Rain must not run under the lid of a field rover's body, which is taken off often for service. The lid is held 2 mm above a frame of 497.6 x 737.6 mm by ten washers, 15 mm in diameter, that lie at x = -200, 0 and 200 with y = ±356.1 and at x = ±236.1 with y = ±120 from the frame's centre, x pointing forward. The frame's flat top is 25.4 mm wide, but 99.4 mm wide along the front, where a mast foot 70 mm in diameter stands at x = 195 and the lid has a slot 73 mm wide from the foot to its front edge; three seals a year.

The seal fills a fixed 2 mm gap, so I take 3 mm closed-cell sponge and let the lid squeeze it by a third. The washers stop the squeeze, so it is the same however hard the screws are driven.

Its outline is the frame's. The opening leaves 25.4 mm of foam at the sides and rear and 99.4 mm at the front, the full width of the metal below. The mast's slot is cut right through the front, so the gasket goes on and off with the mast standing. Behind the foot 9 mm of foam remains to close the seal there.

The ten holes are 14.5 mm, half a millimetre under the washers. They grip them, and the washers stay in place when the lid is lifted.

Three a year do not pay for a cutting die, so a laser cuts it from sheet.

CAD program (CadQuery, mm):

```python
"""Lid gasket."""

import cadquery as cq

SKIN_T = 1.21
ANGLE = 25.4
BODY_L = 500
BODY_W = 740
GASKET_T = 3
LIMITER_D = 15
FRAME_L, FRAME_W = BODY_L - 2 * SKIN_T, BODY_W - 2 * SKIN_T
GAUGE = ANGLE / 2  # heel of an angle to its row of screws
LID_SCREWS_X, LID_SCREWS_Y = [-200, 0, 200], [-120, 120]
LID_PLAY = 1.5
MAST_X = 195
SOCKET_FLANGE = 70
NOTCH_W = SOCKET_FLANGE + 2 * LID_PLAY  # the lid is notched round the mast's foot, and comes off without it
MAST_BEARER = 74


LID_BOLTS = [(x, s * (FRAME_W / 2 - GAUGE)) for x in LID_SCREWS_X for s in (-1, 1)] + [(s * (FRAME_L / 2 - GAUGE), y) for y in LID_SCREWS_Y for s in (-1, 1)]


def mast_notch(width):
    """From behind the mast's foot out to the front."""
    return (
        cq.Workplane("XY")
        .center(BODY_L / 2, 0)
        .slot2D(2 * (BODY_L / 2 - MAST_X) + width, width)
        .extrude(GASKET_T, both=True)
    )


window = (
    cq.Workplane("XY")
    .center(-MAST_BEARER / 2, 0)
    .rect(FRAME_L - 2 * ANGLE - MAST_BEARER, FRAME_W - 2 * ANGLE)
    .extrude(GASKET_T)
    .edges("|Z")
    .fillet(5)
)

gasket = (
    cq.Workplane("XY")
    .rect(FRAME_L, FRAME_W)
    .extrude(GASKET_T)
    .edges("|Z")
    .fillet(2)
    .cut(window)
    .faces(">Z")
    .workplane(origin=(0, 0, GASKET_T))
    .pushPoints(LID_BOLTS)
    .hole(LIMITER_D - 0.5)  # these grip the washers
    .cut(mast_notch(NOTCH_W))
)

result = gasket
```
